Strands of feed dough leave a flat, hardened die, each growing about 13 mm for every turn of the press. Cut them into pellets no longer than 5 mm.

The die's 1.5 mm holes lie between radii of 10.7 and 22.3 mm and open 27 % of that band. The knife turns against this face inside a ring of 25.5 mm radius. It slides on a pin with a 6.2 mm square, which extends from 0.6 to 8 mm in front of the die; behind the square the pin is round, 8.85 mm across. A spring, 12.5 mm outside and 9.7 mm inside, presses it back with 44 N from a plane 5 mm in front of the die. Seen from the front it turns anticlockwise.

Dough pushes out at 10 bar and carries crushed shell, which the knife must be able to ride over. It is washed after each use. Quantity: 20,000 a year.

Four arms cut each strand every 13 / 4 = 3.25 mm; two would leave 6.5 mm. The knife is stainless steel 420, investment cast because its bevels and relief would be slow to machine, then hardened to 53 HRC and ground on its lands.

Only a land 1.5 mm wide behind each edge touches the die. Behind it the arm rises to about 1 mm clear, so fresh strands can pass. The four lands cover about 4 x 1.5 x 11.5 = 69 mm2 of the holed band, 27 % of it open. At 10 bar that lifts with about 19 N on average, well under the spring's 44 N, yet a hard grain can still raise the knife.

The arms reach a radius of 24.5 mm, past the last holes and about 0.9 mm clear of the ring. The hub is 17 mm across, which seats the spring, and is relieved underneath. Its 6.5 mm square hole leaves 0.3 mm of play, so the knife slides and settles flat.

CAD program (CadQuery, mm):

```python
"""Knife."""

import cadquery as cq

SQUARE_CORNER = 0.6
KNIFE_ARMS = 4
KNIFE_T = 5
KNIFE_HUB_D = 17
KNIFE_SQUARE = 6.5
KNIFE_LAND, KNIFE_RELIEF = 1.5, 1.3  # only a land behind each edge bears on the die
KNIFE_ARM = [(5, -3.5, 5, 0.8, 4.8), (15, -3, 5.2, 0.8, 4.5), (24.5, -1.2, 1.8, 0, 2.8)]


def knife_relief():
    """The room under the hub and behind each land, which lets the fresh strands pass."""
    sections = []
    for radius, back, edge, *_ in KNIFE_ARM:
        heel = edge - KNIFE_LAND
        points = [(heel, -1), (heel, 0), (back - 0.5, KNIFE_RELIEF), (back - 0.5, -1)]
        sections.append(cq.Wire.makePolygon([cq.Vector(radius, y, z) for y, z in points], close=True))
    wedge = cq.Workplane(obj=cq.Solid.makeLoft(sections))

    relief = cq.Workplane("XY").circle(KNIFE_HUB_D / 2 + 0.7).extrude(KNIFE_RELIEF + 0.2, both=True)
    for i in range(KNIFE_ARMS):
        relief = relief.union(wedge.rotate((0, 0, 0), (0, 0, 1), i * 360 / KNIFE_ARMS))
    return relief


def knife_blank():
    """The ground lands lie on z = 0, and the bevelled edges lead anticlockwise."""
    sections = []
    for radius, back, edge, top, height in KNIFE_ARM:
        points = [(back, 0), (edge, 0), (top, height), (back + 0.2, height)]
        sections.append(cq.Wire.makePolygon([cq.Vector(radius, y, z) for y, z in points], close=True))
    arm = cq.Workplane(obj=cq.Solid.makeLoft(sections))

    knife = cq.Workplane(obj=cq.Solid.makeCone(KNIFE_HUB_D / 2 + 0.3, KNIFE_HUB_D / 2, KNIFE_T))
    for i in range(KNIFE_ARMS):
        knife = knife.union(arm.rotate((0, 0, 0), (0, 0, 1), i * 360 / KNIFE_ARMS))

    square = (
        cq.Workplane("XY")
        .rect(KNIFE_SQUARE, KNIFE_SQUARE)
        .extrude(KNIFE_T, both=True)
        .edges("|Z")
        .fillet(SQUARE_CORNER)
    )
    return knife.cut(square)


result = knife_blank().cut(knife_relief())
```
